A pivot pin for either end of a pallet truck's lift cylinder. Positions count from the middle of the joint.

- Two fixed lugs, each 12 mm thick, stand 31 mm apart inside; bores 25 mm.
- Cylinder eye between them: 29 mm wide, bore 25.04 mm. It rocks a few degrees at every lift, without a bush.
- Each lug has a 5 mm hole square to the pin, at mid-thickness, 21.5 mm from the middle. A spring pin in the lug at the trailing end must hold this part.
- Greatest load: 27.5 kN.
- Life: 250,000 lifts.
- The fitter pushes it in from one side, inside a cramped body, and can turn it only from the trailing end.
- The truck maker needs 400 a year.

The eye rubs directly on this pin, so it needs a hard surface over a tough core. I turn it from 42CrMo4, induction-harden it and grind it to 24.96 mm, a running fit in the 25 mm bores.

Its 55 mm length ends flush with both lugs. Under 27.5 kN the shear is 28 MPa on two sections. Bending is 13.75 kN × 14.25 mm = 196 N m, or 128 MPa.

The 5 mm cross hole sits 6 mm from one end, inside the lug and away from the highest bending. To bring it into line with the lug's hole, the trailing end has a slot 3 mm wide and 2 mm deep for a screwdriver. The other end has a centre hole for turning. Both ends are chamfered by 1 mm.

The part in build123d (millimetres):

```python
"""Short pin."""

import math
from build123d import *

def tan(degrees):
    return math.tan(math.radians(degrees))


CENTRE_D = 4
PIN_BORE = 25
PIN_PLAY = 0.04
BUSH_WALL = 1.5
LOCK_D = 5
PIN_SLOT_W, PIN_SLOT_DEPTH = 3, 2  # in each pin's trailing end, square to its cross hole: a driver turns the hole into line
LUG_T = 12
BAR_T = 25
END_PLAY = 1.5
LEVER_IN = BAR_T / 2 + BUSH_WALL + END_PLAY  # half gaps between the pairs of plates


def outline(*corners):
    """A sketch through corners (x, y) or (x, y, radius)."""
    with BuildSketch() as shape:
        Polygon(*[corner[:2] for corner in corners], align=None)
        for x, y, radius in (corner for corner in corners if len(corner) == 3):
            fillet(shape.vertices().sort_by_distance((x, y, 0))[0], radius)
    return shape.sketch


def prism(sketch, start, end, plane=Plane.XY, mode=Mode.ADD):
    extrude(plane.offset(start) * sketch, amount=end - start, dir=plane.z_dir, mode=mode)


def rounds(d, start, end, at=((0, 0),), plane=Plane.XY, mode=Mode.ADD):
    with Locations(*[plane.location * Pos(x, y, (start + end) / 2) for x, y in at]):
        Cylinder(d / 2, abs(end - start), mode=mode)


def holes(d, start, end, at=((0, 0),), plane=Plane.XY):
    rounds(d, start, end, at, plane, Mode.SUBTRACT)


def block(width, depth, start, end, r=0, at=((0, 0),), plane=Plane.XY, mode=Mode.ADD):
    with BuildSketch() as shape, Locations(*at):
        RectangleRounded(width, depth, r) if r else Rectangle(width, depth)
    prism(shape.sketch, start, end, plane, mode)


def turned(*profile, axis=Axis.Z, mode=Mode.ADD):
    """A section through corners (x, z), revolved."""
    revolve(Plane.XZ * outline(*profile), axis=axis, mode=mode)


def centre_hole(z):
    turned((0, z - CENTRE_D / 2 / tan(30)), (CENTRE_D / 2, z), (0, z), mode=Mode.SUBTRACT)


def driver_slot(z):
    block(PIN_SLOT_W, 2 * PIN_BORE, z, z + PIN_SLOT_DEPTH, mode=Mode.SUBTRACT)


half = LEVER_IN + LUG_T
lock = LEVER_IN + LUG_T / 2
bore = PIN_BORE

with BuildPart() as pin:
    Cylinder((bore - PIN_PLAY) / 2, 2 * half)
    chamfer(pin.edges().filter_by(GeomType.CIRCLE), 1)
    centre_hole(half)
    driver_slot(-half)
    holes(LOCK_D, -bore, bore, [(0, -lock)], Plane.YZ)

result = pin.part
```
